- Datum: the panel's front face (y 0, forward positive), centreline x, table z.
- Job: carry six finger keys behind a television's drop-down door, and guide that door.
- Cabinet: seats at y 0, 3 mm screws at x ±68, z 41; front wall from y 11, floor up to z 14.7.
- Door: 120 wide, pivots diameter 4 at y 9, z 22.5, out to x ±63.5. Its heel turns at radius 5.5; its inner face, 3 ahead of the pivots, swings in 6.5 degrees.
- Push catch: body 8×7 at x 0, z 40, snapping into a 1.6 wall.
- Six switches: x ±14, ±26, ±38, z 29; tips at y −3.5, stroke 0.25, 1.6 N.
- Headphone jack: diameter 6, x 51, z 29.
- Circuit board: front edge y −4, underside z 23.4; needs support.
- Keys under 10 N.
- Must not spread flame; 200,000 yearly.

One ABS V0 moulding does all the jobs: the grade resists flame, and ABS is springy enough for keys that bend.

It is a tray with 1.6 mm walls. Slots in its sides take the door's pivots and open forward, so the door drops in and the cabinet's front traps it. The top rim stands back 0.8 mm; otherwise it would stop the door before 6.5 degrees.

Each key is an arm 5 mm wide, thinned to 1.1 mm and 15.5 mm long from root to button. It crosses 0.4 mm of play and 0.25 mm of switch stroke. Bending takes 3 x 2300 x 0.55 x 0.65 / 15.5³ = 0.7 N, so a key needs about 2.3 N with its switch. Strain at the root is about 0.5%.

Three ramped ledges at the back reach 4 mm under the board's front edge. Plain openings take the catch and the jack.

CAD program (CadQuery, mm):

```python
"""Key panel. A tray behind the door: it traps the pivots, stops the door and carries six keys on spring arms."""

import math
import cadquery as cq

DRAFT = 1 / 50
LONG_DRAFT = 1 / 100
PLAY = 0.2
DOOR_W = 120
DOOR_R = 5.5
DOOR_GAP = 0.3
PIVOT_Y, PIVOT_Z, PIVOT_D = 125, 22.5, 4
PANEL_Y, PANEL_T, PANEL_SCREWS = 116, 1.6, [(-68, 41), (68, 41)]
PANEL_RIM, PANEL_TOP, PANEL_RELIEF, LEDGES = 126, 47, 0.8, (-32, 0, 32)
KEYS = [side * (14 + 12 * k) for side in (-1, 1) for k in range(3)]
KEY_W = 5
KEY_T = 1.1
KEY_ROOT = 44.5
KEY_PLAY = 0.4
CATCH_Z = 40
CATCH_W = 8
CATCH_H = 7
JACK_X = 51
BOARD_T = 1.6
BOARD_Z = 22.3
FALL = cq.Location((0, 0, 0), (1, 0, 0), math.degrees(math.atan(LONG_DRAFT)))
BOARD_AT = cq.Location((0, 0, BOARD_Z)) * FALL
DECK = BOARD_AT * cq.Location((0, 0, BOARD_T))
KEY_H = 4
KEY_Y = 109
KEY_TIP = 3.6


def across(y, x=0, z=0):
    """The workplane at y whose sketches read x and z; it extrudes to the rear."""
    return cq.Workplane("XZ", origin=(x, y, z))


def drafted(x, z, width, height, radius, y_from, y_to, draft):
    """A rounded block along y, of the given size at y_from, that narrows by draft on every side."""
    less = abs(y_to - y_from) * draft
    start = cq.Sketch().rect(width, height).vertices().fillet(max(radius, 0.3))
    end = cq.Sketch().rect(width - 2 * less, height - 2 * less).vertices().fillet(max(radius - less, 0.3))
    return (
        across(y_from, x, z)
        .placeSketch(start, end.moved(cq.Location((0, 0, y_from - y_to))))
        .loft(ruled=True)
    )


def post(x, z, diameter, y_from, y_to, draft=DRAFT):
    """A round boss along y that thickens from y_from to y_to."""
    more = abs(y_to - y_from) * draft
    return (
        across(y_from, x, z)
        .circle(diameter / 2)
        .workplane(offset=y_from - y_to)
        .circle(diameter / 2 + more)
        .loft(ruled=True)
    )


def on_deck(x, y, z=0):
    """Where a point over the main board lies in the set."""
    return cq.Vector(*(DECK * cq.Location((x, y, z))).toTuple()[0])


def panel_tray(inset):
    top, bottom = PANEL_TOP - inset, PIVOT_Z - DOOR_R - DOOR_GAP - PANEL_T + inset
    return drafted(0, (top + bottom) / 2, DOOR_W + 2 * (DOOR_GAP + PANEL_T - inset), top - bottom, 2 - inset, PANEL_RIM - PANEL_Y, inset - PANEL_T, LONG_DRAFT)


def panel_relief():
    """The tray's top rim stands back, so that the door can push the catch through its whole stroke."""
    return drafted(0, PANEL_TOP, DOOR_W + 2 * DOOR_GAP + 0.2, 8, 0.3, PANEL_RIM - PANEL_Y, PANEL_RIM - PANEL_Y - PANEL_RELIEF, DRAFT)


def key_bars(width, height, y):
    """A bar for each key, hanging from the key's root and one panel thick."""
    return (
        across(y)
        .pushPoints([(x, KEY_ROOT - height / 2) for x in KEYS])
        .rect(width, height)
        .extrude(PANEL_T)
    )


key_z = on_deck(0, KEY_Y, KEY_H).z

screw_plate = (
    across(0, 0, PANEL_SCREWS[0][1])
    .rect(2 * PANEL_SCREWS[1][0] + 10, 9)
    .extrude(PANEL_T)
    .edges("|Y")
    .fillet(3)
)
panel = panel_tray(0).union(screw_plate).cut(panel_tray(PANEL_T)).cut(panel_relief())

pivot_slot = (
    cq.Workplane("YZ")
    .center(PIVOT_Y - PANEL_Y + 2, PIVOT_Z)
    .slot2D(4 + PIVOT_D + 2 * PLAY, PIVOT_D + 2 * PLAY)
    .extrude(DOOR_W, both=True)
)
panel = panel.cut(pivot_slot)

key_slots = key_bars(KEY_W + 3, KEY_ROOT - key_z + 4.5, 0).cut(key_bars(KEY_W, KEY_ROOT - key_z + 3, 0))
openings = (
    across(0)
    .moveTo(0, CATCH_Z)
    .rect(CATCH_W + PLAY, CATCH_H + PLAY)
    .moveTo(JACK_X, key_z)
    .circle(3.7)
    .pushPoints(PANEL_SCREWS)
    .circle(1.7)
    .extrude(PANEL_T)
)
panel = panel.cut(key_slots).cut(openings)

# the arms are thinned
panel = panel.cut(key_bars(KEY_W + 1, KEY_ROOT - key_z - 2, -KEY_T))

for x in LEDGES:  # ramps under the main board's front edge
    panel = panel.union(drafted(x, BOARD_Z + (PANEL_Y - PANEL_T) * LONG_DRAFT - 1, 4, 2, 0.3, -PANEL_T, -8, 0.08))
for x in KEYS:
    panel = panel.union(post(x, key_z, KEY_W - 0.6, 1.2, 0, 0.1))
    panel = panel.union(post(x, key_z, 2, on_deck(0, KEY_Y + KEY_TIP, KEY_H).y + KEY_PLAY - PANEL_Y, -PANEL_T, 0.1))

result = panel
```
